The shoulder shaft of a palletizing arm runs in a 6010 ball bearing (50 x 80 x 16 mm) at a steel side plate only 10 mm thick. Design the piece that holds the bearing there over its whole width. Take the plate's inner face as datum. The plate has a 90 mm through hole and four M5 threads on a 104 mm circle. The bearing's outer end must lie 8 mm into the plate. On the inner side a belt wheel turns close by, with a recess 162 mm across whose floor is 9 mm from the datum. The radial load reaches 7.2 kN when the brakes slip. The bearing's outer ring is open to 70.2 mm. Ten a year.

A bearing 16 mm wide that ends 8 mm into the plate must stand 8 mm out of it. So I turn a stepped ring in mild steel: a 10 mm spigot that fills the plate's hole, and a collar 8 mm thick on the inner face.

The bearing's seat runs 16 mm deep through both, bored 0.02 mm under 80 mm for a press fit. A 2 mm lip behind it stops the outer ring; its 73 mm bore clears the inner ring and seal. At 7.2 kN the seat bears 7,200 / (80 x 16) = 5.6 MPa.

The spigot carries the radial load into the plate, so the four M5 screws only hold the collar down. The collar is 120 mm across, enough for the screw circle, and stays inside the wheel's recess with 1 mm to its floor. The heads are sunk 5.5 mm, so that they pass the wheel. Spigot and seat must run true to each other.

CAD program (CadQuery, mm):

```python
"""Bearing housing. Holds the whole width of the shoulder shaft's bearing. Its collar bears on z = 0, the inside of a side plate."""

import cadquery as cq

LEAD_IN = 0.5
SLIP = 0.02  # off a pin or shaft that slides into its seat
GRIP = 0.02  # off a bore that a bearing or dowel is pressed into
CLEAR = {3: 3.4, 4: 4.5, 5: 5.5, 6: 6.6, 8: 9, 10: 11, 12: 13.5}
COUNTERBORE = {5: (10, 5.5), 6: (11, 7), 8: (15, 8.5), 10: (18, 11), 12: (20, 15)}
SHAFT_BEARING = (50, 80, 16, 59.8)  # 6010, 16 kN static: ropes, belts and weight load it with 7.2 kN when the brakes slip
HALF, PLATE = 150, 10  # a side plate's outer face, from midway between the two side plates; its thickness
INNER = HALF - PLATE
PLATE_SEAT = 8
HOUSING_D = 90
HOUSING_COLLAR = 120
HOUSING_LIP = 73
HOUSING_CIRCLE = 104
BEARING_END = INNER + PLATE_SEAT
BEARING_AT = BEARING_END - SHAFT_BEARING[2]

COLLAR_THICK = INNER - BEARING_AT

housing = (
    cq.Workplane("XY")
    .circle(HOUSING_COLLAR / 2)
    .extrude(COLLAR_THICK)
    .faces("<Z")
    .workplane()
    .circle((HOUSING_D - SLIP) / 2)
    .extrude(PLATE)
    .faces(">Z or <Z")
    .edges()
    .chamfer(LEAD_IN)
)

# A bore that fits, with its lead-in.
housing = (
    housing.faces(">Z")
    .workplane()
    .hole(SHAFT_BEARING[1] - GRIP, SHAFT_BEARING[2])
    .faces(">Z")
    .edges(cq.selectors.RadiusNthSelector(0))
    .chamfer(LEAD_IN)
)

housing = (
    housing.faces(">Z")
    .workplane()
    .hole(HOUSING_LIP)
    .faces(">Z")
    .workplane()
    .polarArray(HOUSING_CIRCLE / 2, 0, 360, 4)
    .cboreHole(CLEAR[5], *COUNTERBORE[5])
)

result = housing
```
